A steel spindle, Tr28 × 5, presses the lid of a steam steriliser shut. Its nut sits in the beam above the lid, and that nut is your part.

Heights count upward from the flat seat on the beam's underside, which is 50 mm across. From there a 38.0 mm bore goes up 46 mm, and a 30 mm hole continues to the top. An M8 set screw in the beam's side, with a 5.5 mm dog point, reaches in to 17 mm from the axis at height 36. The nut goes in from below.

In the pressure test the spindle pushes up with 41 kN. A user turns it with up to 20 N·m, three turns each way every cycle, with little grease. When the lid is raised, its top plate must stop against the nut 6 mm below the seat. Expect warm, damp air. 600 a year.

Steam pushes the spindle up, so the nut gets a flange at its lower end, and the load goes straight into the beam's seat. The flange is 48 mm across and 6 mm thick; its underside is the lid's stop. Its ring outside the 38 mm bore is 675 mm², so 41 kN gives 61 MPa.

I turn it from CuSn12 bronze, which runs on a steel thread with poor greasing. The thread runs through all 51 mm, ten turns. At 2.5 mm of working depth that is about 2,040 mm² and 20 MPa under test, about 13 MPa at working pressure and far less while it turns.

The body is 38.06 mm, a light press in the bore, and its last 2 mm taper so that it starts straight. A press fit alone might creep round under repeated turning, so a 5.6 mm hole at height 36 takes the set screw's point. It stops 17 mm from the axis, clear of the thread.

CAD program (CadQuery, mm):

```python
"""Spindle nut."""

import cadquery as cq

SCREW_D = 28
NUT_D = 38
NUT_L = 45
NUT_FLANGE = (48, 6)
NUT_KEY_Z, NUT_KEY_D, NUT_KEY_IN = 36, 5.5, 2  # a set screw's dog point keys the nut
NUT = [(SCREW_D / 2, -NUT_FLANGE[1]), (NUT_FLANGE[0] / 2, -NUT_FLANGE[1]), (NUT_FLANGE[0] / 2, 0), (NUT_D / 2 + 0.03, 0), (NUT_D / 2 + 0.03, NUT_L - 2), (NUT_D / 2 - 0.5, NUT_L), (SCREW_D / 2, NUT_L)]

nut = cq.Workplane("XZ").polyline(NUT).close().revolve(360, (0, 0, 0), (0, 1, 0))

key_hole = (
    cq.Workplane("XZ", origin=(0, NUT_D / 2 + 0.1, NUT_KEY_Z))
    .circle((NUT_KEY_D + 0.1) / 2)
    .extrude(NUT_KEY_IN + 0.1)
)

result = nut.cut(key_hole)
```
